- Holds an optical sensor that sees when the film runs out.
- Datum: centre of the sensor's back. Y runs toward the middle of the film, Z up; the sensor looks square to both.
- Sensor: 75 mm in Y, 65 mm in Z, 130 g. Two M5 screws at Z ±20 mm stand 5 mm out of its back.
- Support: the flat side of a steel bracket at Y -200 mm, free between Z -163 and -55 mm.
- In front: the film, 185 mm from the sensor's back. A roller 89 mm across has its axis 140 mm in front and 100 mm lower.
- The sensor must keep its aim when someone brushes against it.
- 20 a year.

The support lies to the side and lower than the sensor, so the arm is a slanting plate in the plane of the sensor's back. It widens to 80 x 70 mm behind the sensor, which covers its back, and has a 60 mm root between Z -130 and -70 mm. The root lies wholly on the free part of the bracket and is welded there by its edge.

Laser-cut S235 of 8 mm needs no bend. It holds the full 5 mm of M5 thread, so there are no nuts behind the sensor, and it is stiff enough for a 200 mm reach with 130 g at its end. The plate stays behind the sensor's face, clear of film and roller. Two holes are tapped after cutting.

The part in CadQuery (millimetres):

```python
"""Film sensor arm. X runs toward the middle of the film, Y up; the origin is halfway through the plate, 4 mm behind the centre of the sensor's back."""

import cadquery as cq

COLUMN = (200, 200, 8)
COLUMN_Y = 480
COLUMN_FACE = COLUMN_Y + COLUMN[1] / 2
FILM_WIDTH = 900
EYE_SCREWS = [(0, -20), (0, 20)]
FILM_EYE_Y = 70 - FILM_WIDTH / 2
FILM_EYE_RISE = 100
CURTAIN_RAIL = 8


root = -COLUMN_FACE - FILM_EYE_Y
result = (
    cq.Workplane("XY")
    .polyline([(root, -FILM_EYE_RISE - 30), (40, -35), (40, 35), (-40, 35), (root, 30 - FILM_EYE_RISE)])
    .close()
    .extrude(CURTAIN_RAIL / 2, both=True)
    .faces(">Z")
    .workplane(origin=(0, 0, 0))
    .pushPoints(EYE_SCREWS)
    .hole(5)
)
```
